Takes the torque from a wrist joint's reducer to the next link, and closes the joint's grease space. Datum: shoulder of the next link's socket; z into the joint.

- Reducer output: 60 diameter, face at z 5, twelve M3 threads on a 54 circle. Screws must go in from the link's side.
- Shaft seal 68 x 82 x 7, at z 4.2 to 11.2: its lip runs on this piece.
- Rotor seal of 27 outside diameter, 4 wide, at z 1 to 5; a wire tube with a 27 pilot enters from the link's side.
- Joint housing: 86 outside, its end at z 3.7, with a 1 mm slide ring before it.
- Link: socket of 72 bore, 12.5 deep; six radial M4 screws 6 deep, from 30° on; slot 7 deep at 0° for a 4 mm pin, whose middle lies 4 deep.
- 50 N m peak.
- 120 a year.

Four round fits have to share one axis, or the seal's lip would run out of true. So the flange is turned from 6061-T6 bar and anodised, which also hardens the 68 mm track for the lip.

A 5 mm web carries the torque. Its twelve M3 screws see 50 / (12 x 0.027) = 154 N each. The spigot on the link's side is bored to 60, which just lets their heads pass: a 54 circle plus 5.5 mm heads is 59.5.

The spigot is 71.9 outside and 12 long, so its wall is about 6 mm. That gives the six M4 screws a useful thread, at 50 / (6 x 0.036) = 231 N each. A 4 mm hole takes the clocking pin.

The collar is 86 across, flush with the housing, and 2.5 thick, which leaves 1.2 mm for the slide ring. A single 27 bore in the web seats both rotor seal and wire tube.

CAD program (CadQuery, mm):

```python
"""Small output flange."""

import cadquery as cq

COLLAR = 2.5
WEB = 5
PIN_D = 4
PIN_Z = -4
OUTPUT_SEAL_W = 7

barrel = 86
socket = 72
spigot = 12
hollow = 60
radial_d = 4
spline_d = 60
spline_pcd = 54
screws = 12
output_seal_d = 68
rotor_seal_d = 27

SLIP = 0.04
SPIGOT_PLAY = 0.1
CLEAR = 3.4  # for M3


def output_section():
    """Here z counts from the shoulder of the link's socket, into the joint: spigot, bright collar, the output seal's track, the pilot for the circular spline, and the rotor seal's seat."""
    bore, rim = hollow / 2, barrel / 2
    spigot_r, pilot = (socket - SPIGOT_PLAY) / 2, (spline_d + SLIP) / 2
    track, seat, top = output_seal_d / 2, rotor_seal_d / 2, WEB + OUTPUT_SEAL_W - 1
    return cq.Workplane("XZ").polyline([
        (bore, -spigot + 0.3), (bore + 0.3, -spigot),
        (spigot_r - 0.8, -spigot), (spigot_r, -spigot + 0.8),
        (spigot_r, 0),
        (rim - 0.3, 0), (rim, 0.3),
        (rim, COLLAR - 0.3), (rim - 0.3, COLLAR),
        (track, COLLAR),
        (track, top - 1), (track - 1, top),
        (pilot + 0.5, top), (pilot, top - 0.5),
        (pilot, WEB),
        (seat + 0.4, WEB), (seat, WEB - 0.4),
        (seat, 0.2), (seat + 0.2, 0),
        (bore, 0),
    ]).close()


def radial_hole(d, z):
    """A hole through the spigot's wall, on the +x side."""
    wall = (socket - hollow) / 2 + 0.3
    return (
        cq.Workplane("YZ", origin=(socket / 2 - wall, 0, z))
        .circle(d / 2)
        .extrude(wall + 0.5)
    )


flange = output_section().revolve(360, (0, 0, 0), (0, 1, 0))

# The screws between circular spline and output flange.
flange = flange.cut(
    cq.Workplane("XY")
    .polarArray(spline_pcd / 2, 180 / screws, 360, screws)
    .circle(CLEAR / 2)
    .extrude(WEB)
)

# Radial screws and the pin in the spigot
screw_hole = radial_hole(radial_d, -spigot / 2)
for k in range(6):
    flange = flange.cut(screw_hole.rotate((0, 0, 0), (0, 0, 1), 30 + 60 * k))
flange = flange.cut(radial_hole(PIN_D, PIN_Z))

result = flange
```
